- Sits between a robot joint's gear and the next link. It passes on 160 N m, 330 N m at peak, and keeps the gear's grease in.
- Datum: the gear's output face, z = 0, with z toward the link.
- Gear: output ring Ø110 with a Ø82.4 mouth, in which the flexspline reaches up to z = -2.5; sixteen M5 threads on Ø100, evenly spaced from 11.25°; four M2.5 threads on Ø99 at 45°, 135° and so on; a Ø3.2 hole at 90° on Ø100 for a pin; an O-ring in its face.
- Link: pilot bore Ø60 H7 and the same sixteen screws. A pin sets its angle.
- The fast shaft ends at z = 3.6 with a Ø20 sealing track, which takes a 20 x 26 x 4 lip seal. A retaining ring sweeps Ø30 just below z = 0.
- A Ø15 wire tube on the axis, with an end of Ø15.04 for a press fit, must be held here and turn with the link.
- The gear must stay closed while the link is off.
- 600 a year.

Every neighbour is round and on one axis, so the cap is turned from 6061-T6 and then drilled.

Torque passes by friction through a flat plate clamped between gear and link. At 330 N m each of the sixteen screws carries 330 / 0.05 / 16 = 413 N, so the plate needs no keys. It is 4 mm thick, which is also the lip seal's width.

A 2 mm spigot centres the cap in the gear's mouth. On the link's side a boss of 59.94 h7 stands 5 mm high. The pin stands 3 mm proud, so the boss enters 2 mm before it and guides the link on.

The boss also holds the tube in a 15 mm bore, with a small step as its stop. Behind the seal's seat a 33 mm recess clears the retaining ring.

Four M2.5 screws with sunk heads hold the cap down by themselves, so the grease stays in when the link comes off.

The part in FreeCAD (millimetres):

```python
"""Output cap 32. The gear's output face, the brief's z = 0, lies at z = 50 here."""

import math
import FreeCAD as App
import Part
from FreeCAD import Vector

CLEARANCE = {2.5: 2.9, 3: 3.4, 4: 4.5, 5: 5.5, 10: 11}
COUNTERBORE = {2.5: 5, 3: 6, 5: 10, 10: 18}
DOWEL_D = 3
DOWEL_LEAD_IN = 0.4
PILOT_PLAY = 0.04
LEAD_IN = 0.5
OUTPUT_PLAY = 0.06
FLANGE_T = 8
SPIGOT_T = 2
CAP_T = 4
BOSS_T = 5
OUTPUT_SEAL_D = 26
CLIP_ROOM = 33
CAP_SCREW = 2.5
CAP_SCREW_SUNK = 2.6
TUBE_D = 15
TUBE_BORE = 13
TUBE_STOP = 0.8
GEAR_ANGLES = range(45, 360, 90)
DOWEL_ANGLE = 90


def spaced(count):
    """Evenly spaced angles that leave 0 free."""
    return [(i + 0.5) * 360 / count for i in range(count)]


# The gear's sizes are those of a hat-type strain wave unit with cross roller bearing.
gear_l = 42
out_d = 110
out_pcd = 100
flex_d = 82
thread = 5
pilot_d = 60
out_screws = 16

top = FLANGE_T + gear_l
face = top + CAP_T  # where the driven link bears
tube_tip = face + BOSS_T - TUBE_STOP
out_angles = spaced(out_screws)
mouth_d = flex_d + 0.4
cap_pcd = out_pcd - 1


def polar(r, angle, z=0.0):
    return Vector(r * math.cos(math.radians(angle)), r * math.sin(math.radians(angle)), z)


def circle_of(pcd, angles, z=0.0):
    """Places on a bolt circle."""
    return [polar(pcd / 2, a, z) for a in angles]


def chamfered(profile):
    """Corners in the XZ plane of a closed profile of (diameter, z) or (diameter, z, chamfer)."""
    corners, out = [Vector(p[0] / 2, 0, p[1]) for p in profile], []
    for i, (p, here) in enumerate(zip(profile, corners)):
        sides = (corners[i - 1], corners[(i + 1) % len(corners)])
        out += [here + (side - here).normalize() * p[2] for side in sides] if len(p) > 2 else [here]
    return out


def turned(profile):
    points = chamfered(profile)
    section = Part.Face(Part.makePolygon(points + [points[0]]))
    return section.revolve(Vector(0, 0, 0), Vector(0, 0, 1), 360)


def holes(places, *steps):
    """Cutters for a hole of (diameter, depth) steps under each place."""
    return [Part.makeCylinder(d / 2, depth, place, Vector(0, 0, -1)) for place in places for d, depth in steps]


def reamed(places, d, depth):
    """Dowel holes with a lead-in."""
    lead_ins = [Part.makeCone(d / 2 + DOWEL_LEAD_IN, d / 2, DOWEL_LEAD_IN, place, Vector(0, 0, -1)) for place in places]
    return holes(places, (d, depth)) + lead_ins


def cap_profile():
    c, spigot, pilot, low, high = LEAD_IN, mouth_d - PILOT_PLAY, pilot_d - OUTPUT_PLAY, top - SPIGOT_T, face + BOSS_T
    return [(spigot, low, c), (spigot, top), (out_d, top, 0.3), (out_d, face, 0.3), (pilot, face), (pilot, high, c), (TUBE_BORE + 0.5, high), (TUBE_BORE + 0.5, tube_tip),
            (TUBE_D, tube_tip), (TUBE_D, face, 0.3), (OUTPUT_SEAL_D, face), (OUTPUT_SEAL_D, top, 0.3), (CLIP_ROOM, top), (CLIP_ROOM, low)]


def output_cap():
    """Its own four screws hold it down on the gear from the bench on. Its dowel is pressed in beforehand, so no press force passes the gear's bearing."""
    part = turned(cap_profile())
    part = part.cut(holes(circle_of(out_pcd, out_angles, face), (CLEARANCE[thread], CAP_T)))
    part = part.cut(reamed(circle_of(out_pcd, [DOWEL_ANGLE], face), DOWEL_D, CAP_T))
    part = part.cut(holes(circle_of(cap_pcd, GEAR_ANGLES, face), (COUNTERBORE[CAP_SCREW], CAP_SCREW_SUNK), (CLEARANCE[CAP_SCREW], CAP_T)))
    return part.removeSplitter()


result = output_cap()
Part.show(result)
```
